- The soft working end of an air gripper. It holds small parts from outside, must not mark them, and opens and closes by air alone.
- Work: 2 to 12 mm thick, mostly plugs 7.2 mm in diameter lying across the fingers; up to 30 g, lifted at 2 g when about as thick as the plug, and at 0.3 g when 2 mm thick.
- Air: -85 to +100 kPa through one port.
- Datum: the root face, which rests on a 12 mm hexagon.
- A nozzle enters from there: stem 10 mm in diameter with a 10.7 mm bead about 2 mm down, flange 11.8 mm from 5.0 to 5.6 mm down, then a cone to 8.0 mm that ends 8.9 mm down. The beak is pushed on and pulled off by hand.
- Room: the next gripper is 26 mm away and both turn about their axes; length up to 35 mm.
- -20 to 110 °C, a million grips hoped for, 2,000 a year.

One hollow silicone moulding does it all. Each finger has an air room with a gap wall of about 1.2 mm and an outer wall of about 2 mm. Pressure stretches the thin side and opens the fingers; vacuum closes them.

The lift asks 0.030 x 9.81 x 3 = 0.88 N, so 0.88 N at each pad with friction 0.5. At the bend the room is about 3.9 by 9.4 mm: 85 kPa gives 3 N on a 3 mm arm, or 0.9 N at the pad 10 mm below. Samples must confirm it. Thin work gets less, as bending the fingers takes part of the force: about 0.4 N is left at each pad on 2 mm work. That is too little for 2 g, but 30 g at 0.3 g asks only 0.030 x 9.81 x 1.3 = 0.38 N.

The root is 18.6 by 16 mm with rounded corners and sweeps 23.6 mm. The tips are solid, and each pad has a seat between two lips for the plug.

The 8.4 mm port grips the 10 mm stem, and an 11 mm groove takes the flange. Compression moulding round one core avoids a seam in the flexing walls. The core leaves through the port and stretches it by about 60 percent, so the compound must resist tearing.

The part in CadQuery (millimetres):

```python
"""Two finger beak."""

from math import atan2, cos, sin, tan
import cadquery as cq

lead_in = 0.3
flat_width, flat_length, flat_straight = 18.6, 29.3, 10
flat_knee, flat_tip = (8.1, -19.5), 5.6  # half widths
flat_belly = (8.9, -14.5)
flat_depth, flat_tip_depth = 16, 9
flat_corner, flat_rim = 1.2, 0.4
gap_point, gap_radius, gap_knee, gap_half = -11.2, 1.45, (2.45, -19.4), 3.35  # the V between the fingers
arch_point, arch_radius, arch_knee, arch_foot = -9.6, 0.65, (4.15, -19.4), 3.7  # the bevel's edge on both faces
bevel_start = 5.3  # from the middle plane
pad_top, lip_half, seat_half, seat_z, seat_height, lip_slope = -22.8, 3, 3.45, -25.7, 3, 0.3
flat_wall, flat_face_wall, flat_gap_wall = 2.7, 2.2, 1.3
flat_chamber_floor, flat_chamber_corner, flat_chamber_blend = -13.8, 4.5, 2.2
flat_room_rows = [(-10, 6.3, 10, 2.5), (-17, 6.5, 9.3, 1.6), (-21.2, 5.7, 8.1, 0.65)]  # z, outer side, depth, corner
flat_room_end = 0.35
flat_port_d, flat_port_depth = 8.4, 8
flat_groove_d, flat_groove_z = 11, -5
port_lead = 0.5
groove_land = 0.8  # of the groove in the rubber
play = 0.05  # the gap's cut starts this far outside each face


def turned(outline):
    """A solid about Z from (diameter, z) corners, closed along the axis."""
    points = [(d / 2, z) for d, z in outline]
    ends = [(0, z) for r, z in (points[-1], points[0]) if r]
    return cq.Workplane("XZ").polyline(points + ends).close().revolve(360, (0, 0, 0), (0, 1, 0))


def port_outline(port_d, groove_d, groove_z, depth):
    """A beak's port with its lead-in and retaining groove, from the root face down into the chamber."""
    under = groove_z - groove_land
    return [(port_d + 2 * port_lead, 0), (port_d, -port_lead), (port_d, groove_z), (groove_d, groove_z), (groove_d, under),
            (port_d, lead_in - depth), (port_d, -depth)]


flat_seat = port_outline(flat_port_d, flat_groove_d, flat_groove_z, flat_port_depth)
face_lean = atan2((flat_depth - flat_tip_depth) / 2, flat_length - flat_straight)


def both_sides(half):
    """The corners of one half of a symmetric outline, followed by their mirror images."""
    return [*half, *[(-x, z) for x, z in reversed(half) if x]]


def flat_form():
    """The two-finger beak before its gap is cut."""
    side = [(flat_width / 2, 0), (flat_width / 2, -flat_straight), flat_belly, flat_knee, (flat_tip, -flat_length)]
    flank = (flat_tip - flat_knee[0], -flat_length - flat_knee[1])
    bend = flat_straight * tan(face_lean / 2)  # from the face's corner to the ends of its rounding
    bend_top = (flat_depth / 2, -flat_straight + bend)
    bend_foot = (flat_depth / 2 - bend * sin(face_lean), -flat_straight - bend * cos(face_lean))
    taper = (
        cq.Workplane("YZ", origin=(-flat_width, 0, 0))
        .moveTo(-flat_depth / 2, 0)
        .lineTo(-bend_top[0], bend_top[1])
        .tangentArcPoint((-bend_foot[0], bend_foot[1]), relative=False)
        .lineTo(-flat_tip_depth / 2, -flat_length)
        .lineTo(flat_tip_depth / 2, -flat_length)
        .lineTo(*bend_foot)
        .tangentArcPoint(bend_top, relative=False)
        .lineTo(flat_depth / 2, 0)
        .close()
        .extrude(2 * flat_width)
    )
    return (
        cq.Workplane("XZ")
        .moveTo(0, 0)
        .lineTo(*side[0])
        .lineTo(*side[1])
        .spline(side[2:4], tangents=[(0, -1), flank], includeCurrent=True)
        .lineTo(*side[4])
        .lineTo(0, -flat_length)
        .close()
        .extrude(flat_depth)
        .mirror("YZ", (0, 0, 0), union=True)
        .mirror("XZ", (0, 0, 0), union=True)
        .intersect(taper)
        .edges()
        .filter(lambda edge: abs(edge.tangentAt(0.5).z) > 0.5 and abs(edge.Center().y) > 1)
        .fillet(flat_corner)
        .edges("<Z or >Z")
        .fillet(flat_rim)
    )


def pointed_arch(plane, point, radius, knee, foot):
    """An arch with a rounded point, on a plane whose origin lies at the end of the beak's straight part."""
    corners = both_sides([(0, point), knee, (foot, pad_top)])
    points = [plane.toWorldCoords((x, (z + flat_straight) / plane.yDir.z)) for x, z in reversed(corners)]
    arch = cq.Face.makeFromWires(cq.Wire.makePolygon(points, close=True))
    top = max(arch.Vertices(), key=lambda vertex: vertex.Center().z)
    return arch.fillet2D(radius, [top])


def flat_gap():
    """The gap between the two fingers, bevelled out to both faces."""
    inner = cq.Plane((0, -bevel_start, -flat_straight), (1, 0, 0), (0, -1, 0))
    outer = cq.Plane((0, -flat_depth / 2 - play, -flat_straight), (1, 0, 0), (0, -cos(face_lean), -sin(face_lean)))
    vee = pointed_arch(inner, gap_point, gap_radius, gap_knee, gap_half)
    arch = pointed_arch(outer, arch_point, arch_radius, arch_knee, arch_foot)
    bevel = cq.Solid.makeLoft([vee.outerWire(), arch.outerWire()], True)
    middle = cq.Solid.extrudeLinear(vee, cq.Vector(0, 2 * bevel_start, 0))
    return cq.Workplane(obj=middle).union(bevel).union(bevel.mirror("XZ"))


def flat_skin():
    """The outside of the two-finger beak."""
    seat_top, seat_foot = seat_z + seat_height / 2, seat_z - seat_height / 2
    pad = [(gap_half, pad_top), (lip_half, pad_top - lip_slope), (lip_half, seat_top + lip_slope), (seat_half, seat_top),
           (seat_half, seat_foot), (lip_half, seat_foot - lip_slope), (lip_half, -flat_length)]
    # pads: a seat between two lips
    pads = (
        cq.Workplane("XZ", origin=(0, flat_depth, 0))
        .polyline(both_sides(pad)[::-1])
        .close()
        .extrude(2 * flat_depth)
    )
    return flat_form().cut(flat_gap()).cut(pads)


def flat_finger_room():
    """One finger's air room, between a thin wall at the gap and a thick one outside."""
    slope = gap_half / (gap_point - pad_top)
    sections = []
    for z, outer, depth, corner in flat_room_rows:
        inner = slope * (gap_point - z) + flat_gap_wall
        section = cq.Sketch().rect(outer - inner, depth).vertices().fillet(corner).reset()
        place = cq.Location(cq.Vector((inner + outer) / 2, 0, z))
        sections.append(section.faces().val().outerWire().moved(place))
    return cq.Workplane(obj=cq.Solid.makeLoft(sections)).edges("<Z").fillet(flat_room_end)


def flat_room():
    """Port, shared chamber and both finger rooms."""
    finger = flat_finger_room()
    return (
        cq.Workplane("XY")
        .workplane(offset=-flat_port_depth)
        .rect(flat_width - 2 * flat_wall, flat_depth - 2 * flat_face_wall)
        .extrude(flat_chamber_floor + flat_port_depth)
        .edges("|Z")
        .fillet(flat_chamber_corner)
        .edges("<Z")
        .fillet(flat_chamber_blend)
        .union(finger)
        .union(finger.rotate((0, 0, 0), (0, 0, 1), 180))
        .union(turned(flat_seat))
    )


result = flat_skin().cut(flat_room())
```
